- Closes the upright AAA cell bay in the back of a palm-sized toy robot. 200,000 a year.
- Datum: x = 0 is the middle, y runs rearward from the shell seam, z up from the floor.
- Opening in the shell: 16.8 mm wide, z = 10.3 to 62.1, corners 1.6 mm; above it a round lobe of 3.4 mm radius about z = 64.3. A ledge lies 1.4 mm under the skin, and 1.7 mm from about z = 22 to 50, where the back is raised by 0.3 mm.
- Outer face flush with the back: y about 25.4 at z = 20, 23.0 at z = 40, 20.3 at z = 50, 23.8 at z = 62.
- Cell: 10.5 mm across, axis at y = 13.1; its lower end must stay on a 4.2 mm spring.
- Below the opening, the shell's wall has its inner face at y = 21.5, with a slot 5.4 mm wide and free down to z = 9.05.
- Top: M2 screw at z = 64.3, head 4 mm, shank waisted to 1.5 mm, nut in the shell. A boss face lies at y = 20.6.
- Opens only with a tool; the screw must stay in the door. Indoor use, drops from 0.85 m.

One screw is enough if the other end hooks in. A tongue 5 mm wide reaches 1.2 mm below the door, behind the shell's wall, and the screw closes the top.

I mould it in ABS, which gives the double-curved skin, tongue and screw seat in one shot. The tongue's underside lies at z = 10.4, flush with the door's lower edge: if it lay only 0.1 mm higher, the steel that forms the step would be caught behind the skin when the mould opens along y. The wall is 1.3 to 1.6 mm. At the neck, near z = 50, that leaves only about 0.2 mm over the largest cell. The outline is 0.1 mm smaller than the opening all round.

The screw sits in a 4.3 mm well with a 1.1 mm floor. The hole in that floor is 1.7 mm: the 2 mm thread is driven through once, and then the 1.5 mm waist turns freely while the thread can't slip back.

Lower down the skin stands well clear of the cell. A rib 1 mm wide from z = 17 to 23 reaches in to y = 18.5, 0.15 mm from the largest cell, and keeps its end on the spring.

CAD program (CadQuery, mm):

```python
"""Battery door."""

import math
import cadquery as cq

RIB = 1.0
DRAFT = 0.7  # degrees, on faces that run along the pull
SLOPE = math.tan(math.radians(DRAFT))
SEAM = 0.1
LEAD, BORE_LEAD = 0.3, 0.2  # lead-ins: their length, and how much a small bore opens a side
REACH = 28  # from the seam to beyond either shell
HEAD_Z, HEAD_R, HEAD_H = 62, 23.8, 22  # centre, radius in plan, half height
BODY_ROWS = [(6.3, 17.6, 11.8, 19.8, 2.5), (7.6, 19.8, 14.4, 22.2, 2.5), (9.6, 21.2, 16.2, 23.6, 2.5), (12.3, 22.2, 17.2, 24.6, 2.5), (16, 22.7, 17.8, 25.2, 2.5),
             (20.5, 22.8, 18.1, 25.4, 2.7), (25.5, 22.5, 18, 25.3, 2.9), (30.5, 21.7, 17.4, 24.8, 3), (35.5, 20.7, 16.1, 23.8, 3),
             (40.5, 19.6, 14.1, 22.6, 2.9), (45, 18.2, 11.4, 21.4, 2.7), (49, 16.2, 8.6, 20.3, 2.5), (53, 13, 6, 19, 2.3)]
BACK_FULLNESS = 2.9
BIB_RISE, BIB_LOW, BIB_SIDE = 0.3, 21.9, (24, 31.5)  # the chest stands proud above an arc
SHOULDER_Z = 40.3
CELL_Y = 13.1
BAY_R = 5.4
DOOR_W = 16.6
DOOR_Z = 10.4
DOOR_TOP = 62
DOOR_T = 1.3
DOOR_EAR_R = 3.3
DOOR_SCREW_Z, DOOR_SEAT_Y, DOOR_BOSS_Y, DOOR_HOLE = 64.3, 21.7, 20.6, 1.7  # the screw's thread is driven through the hole once, and stays behind it
DOOR_TONGUE_W, DOOR_TONGUE_Y, DOOR_TONGUE_L = 5, 21.5, 1.2
DOOR_RIB_Z, DOOR_RIB_Y = (17, 23), 24.6


def plane_y(y, z=0):
    """A workplane across y whose own x and y are the robot's x and z; it faces the front."""
    return cq.Workplane("XZ", origin=(0, y, z))


def post(z, d, tip, root):
    """A round post or core pin along y."""
    return plane_y(tip, z).circle(d / 2).extrude(tip - root)


def rib(width, z0, z1, tip, root):
    """A rib along y: as given at its tip, and wider toward its root."""
    grow = SLOPE * abs(root - tip)
    return (
        plane_y(tip, (z0 + z1) / 2)
        .rect(width, z1 - z0)
        .workplane(offset=tip - root)
        .rect(width + 2 * grow, z1 - z0 + 2 * grow)
        .loft(ruled=True)
    )


def ball(grow):
    """The rear half of the head."""
    return (
        cq.Workplane("XZ")
        .moveTo(0, HEAD_Z - HEAD_H - grow)
        .ellipseArc(HEAD_R + grow, HEAD_H + grow, -90, 90)
        .close()
        .revolve(180, (0, 0, 0), (0, 1, 0))
    )


def trunk(grow):
    """The rear of the body, lofted through its rows."""
    rows = [(r[0], r[1], r[3], min(BACK_FULLNESS, r[4] + 0.4 * (r[0] < SHOULDER_Z))) for r in BODY_ROWS]
    lean = 0.02  # draft at the seam
    turns = [math.radians(a) for a in range(15, 180, 15)]
    sections = []
    for k, row in enumerate(rows):
        below, above, n = rows[max(k - 1, 0)], rows[min(k + 1, len(rows) - 1)], row[3]
        half, deep = (row[i] + grow * math.hypot(1, (above[i] - below[i]) / (above[0] - below[0])) for i in (1, 2))
        radii = [(abs(math.cos(t)) ** n + math.sin(t) ** n) ** (-1 / n) for t in turns]
        points = [((half - lean * deep * r * math.sin(t)) * r * math.cos(t), deep * r * math.sin(t)) for t, r in zip(turns, radii)]
        points = [(half + 2 * lean, -2), *points, (-half - 2 * lean, -2)]
        section = (
            cq.Workplane("XY", origin=(0, 0, row[0]))
            .spline(points, tangents=[(-lean, 1), (-lean, -1)], scale=False)
            .close()
        )
        sections.append(section.val())
    return cq.Workplane(obj=cq.Solid.makeLoft(sections))


def bib():
    """The chest, which stands proud of the belly above a crease."""
    x, z = BIB_SIDE
    return (
        plane_y(REACH)
        .moveTo(-x, z)
        .threePointArc((0, BIB_LOW), (x, z))
        .lineTo(x, HEAD_Z)
        .lineTo(-x, HEAD_Z)
        .close()
        .extrude(2 * REACH)
        .intersect(trunk(BIB_RISE))
    )


def back(depth):
    """The back of head and body, so far under the skin."""
    return ball(-depth).union(trunk(-depth))


def door_prism():
    """The door's outline, drawn out along y."""
    ear = plane_y(REACH, DOOR_SCREW_Z).circle(DOOR_EAR_R).extrude(REACH - CELL_Y)
    return (
        plane_y(REACH, (DOOR_Z + DOOR_TOP) / 2)
        .rect(DOOR_W, DOOR_TOP - DOOR_Z)
        .extrude(REACH - CELL_Y)
        .edges("|Y")
        .fillet(1.5)
        .union(ear)
    )


door = ball(0).union(trunk(0)).union(bib()).intersect(door_prism()).cut(back(DOOR_T))

screw_hole = (
    cq.Workplane("XY", origin=(0, DOOR_SEAT_Y, DOOR_SCREW_Z))
    .polyline([(0, -2), (DOOR_HOLE / 2, -2), (DOOR_HOLE / 2, -LEAD), (DOOR_HOLE / 2 + BORE_LEAD, 0), (0, 0)])
    .close()
    .revolve(360, (0, 0, 0), (0, 1, 0))
)
door = (
    door.union(post(DOOR_SCREW_Z, 2 * DOOR_EAR_R - 0.2, DOOR_BOSS_Y, HEAD_R - 0.8))
    .cut(post(DOOR_SCREW_Z, 4.3, DOOR_SEAT_Y, REACH))
    .cut(screw_hole)
)

door = door.union(rib(RIB, *DOOR_RIB_Z, CELL_Y + BAY_R, DOOR_RIB_Y))  # it keeps the cell's lower end on the spring

back_y, root = DOOR_TONGUE_Y - SEAM, DOOR_Z  # its underside is flush with the door's edge, so that the mould opens along y
tongue = (  # the tongue hooks behind the shell's lower edge
    cq.Workplane("YZ")
    .polyline([(back_y + 1.7, root), (back_y, root), (back_y, DOOR_Z - DOOR_TONGUE_L + 0.3), (back_y - 0.3, DOOR_Z - DOOR_TONGUE_L),
               (back_y - DOOR_T, DOOR_Z - DOOR_TONGUE_L), (back_y - DOOR_T, root + 1.2), (back_y + 1.7, root + 1.2)])
    .close()
    .extrude(DOOR_TONGUE_W / 2, both=True)
)

result = door.union(tongue)
```
